This is the arm that carries a motorcycle mirror's head. Datum: the centre of its foot, z up. The upper end face must lie at x 64.7, y 21.0, z 150.5 mm, facing along (0.12, 0.72, 0.68).

The foot screws 12 mm into an adaptor, M10 x 1.25 left-hand. An 8.4 mm lock nut sits above that and must back off by at least 1 mm. A rubber cover grips plain bar between 28 and 34 mm up. At the top, a collar slides over the last 14 mm, and a stud with an M6 thread 10 mm long is tightened to 9 N m against the end face. Collar and cover can be bored for any bar of 10 to 12 mm.

A hand puts up to 25 N m on the section just above the lock nut. The engine shakes the bars at 58 to 67 Hz; stay above that. Outdoor use, black, 20,000 a year.

Stiffness picks the bar. Solid 11.112 mm (7/16 in) C45 puts the first resonance at an estimated 76 Hz, still to be tested; 10 mm bar would give about 62 Hz, inside the band. At the thread's 8.47 mm core, 25 N m is 420 MPa, against about 500 for cold-drawn C45.

Two bends reach the given end point: 39 degrees at R40 and 53 degrees at R25, turned 115 degrees from each other. Both radii exceed two bar diameters. They leave 16.8 mm of straight bar above the thread for the cover, and 16.5 mm at the top for the collar and the 15.5 mm deep stud hole.

The foot thread is 24 mm long: 12 in the adaptor, 8.4 for the nut and 3.6 to back it off. It is rolled while the bar is straight. After bending, the end is drilled and tapped in a jig. Zinc and black powder follow, with threads and end face masked.

The part in CadQuery (millimetres):

```python
"""Stem."""

import math

import cadquery as cq

MOUNT_D = 10
ROD_D = 11.112  # 7/16 in cold-drawn bar
FOOT_L, ARM_L, TOP_L = 55, 97.5, 29
LOWER_BEND, TWIST, UPPER_BEND = 39, 115, 53
LOWER_R, UPPER_R = 40, 25
FOOT_THREAD_L = 24  # M10 x 1.25 left-hand
END_TAP_L, END_CORE_D, END_CORE_L, END_POINT = 11, 5, 14, 1.5  # tapped hole for the pivot stud
END_RELIEF_D, END_RELIEF_L = 6.2, 1.5  # clears the run-out of the stud's thread
ROOT_D = 6
ELBOW = cq.Location((0, 0, FOOT_L))
KNEE = ELBOW * cq.Location((0, 0, 0), (0, 1, 0), LOWER_BEND) * cq.Location((0, 0, ARM_L))
SHOULDER = (
    KNEE
    * cq.Location((0, 0, 0), (0, 0, 1), TWIST)
    * cq.Location((0, 0, 0), (0, 1, 0), UPPER_BEND)
    * cq.Location((0, 0, TOP_L))
)  # the stem's upper end

# centre line: three straights joined by tangent arcs
foot = cq.Vector(0, 0, FOOT_THREAD_L)
elbow, knee, shoulder = (cq.Vector(*loc.toTuple()[0]) for loc in (ELBOW, KNEE, SHOULDER))
foot_dir = cq.Vector(0, 0, 1)
arm_dir = (knee - elbow).normalized()
top_dir = (shoulder - knee).normalized()
lower_setback = LOWER_R * math.tan(math.radians(LOWER_BEND / 2))
upper_setback = UPPER_R * math.tan(math.radians(UPPER_BEND / 2))

lower_start = elbow - foot_dir * lower_setback
lower_end = elbow + arm_dir * lower_setback
upper_start = knee - arm_dir * upper_setback
upper_end = knee + top_dir * upper_setback

path = cq.Wire.assembleEdges(
    [
        cq.Edge.makeLine(foot, lower_start),
        cq.Edge.makeTangentArc(lower_start, foot_dir, lower_end),
        cq.Edge.makeLine(lower_end, upper_start),
        cq.Edge.makeTangentArc(upper_start, arm_dir, upper_end),
        cq.Edge.makeLine(upper_end, shoulder),
    ]
)

rod = cq.Workplane("XY", origin=(0, 0, FOOT_THREAD_L)).circle(ROD_D / 2).sweep(path)
mount = cq.Workplane("XY").circle(MOUNT_D / 2).extrude(FOOT_THREAD_L)

# stepped hole in the upper end, drawn as a half section
end_hole = (
    cq.Workplane("XZ")
    .polyline(
        [
            (0, 0),
            (END_RELIEF_D / 2, 0),
            (END_RELIEF_D / 2, -END_RELIEF_L),
            (ROOT_D / 2, -END_RELIEF_L),
            (ROOT_D / 2, -END_TAP_L),
            (END_CORE_D / 2, -END_TAP_L),
            (END_CORE_D / 2, -END_CORE_L),
            (0, -END_CORE_L - END_POINT),
        ]
    )
    .close()
    .revolve(360, (0, 0), (0, 1))
)

stem = rod.union(mount).cut(cq.Workplane(obj=end_hole.val().moved(SHOULDER)))

result = stem
```
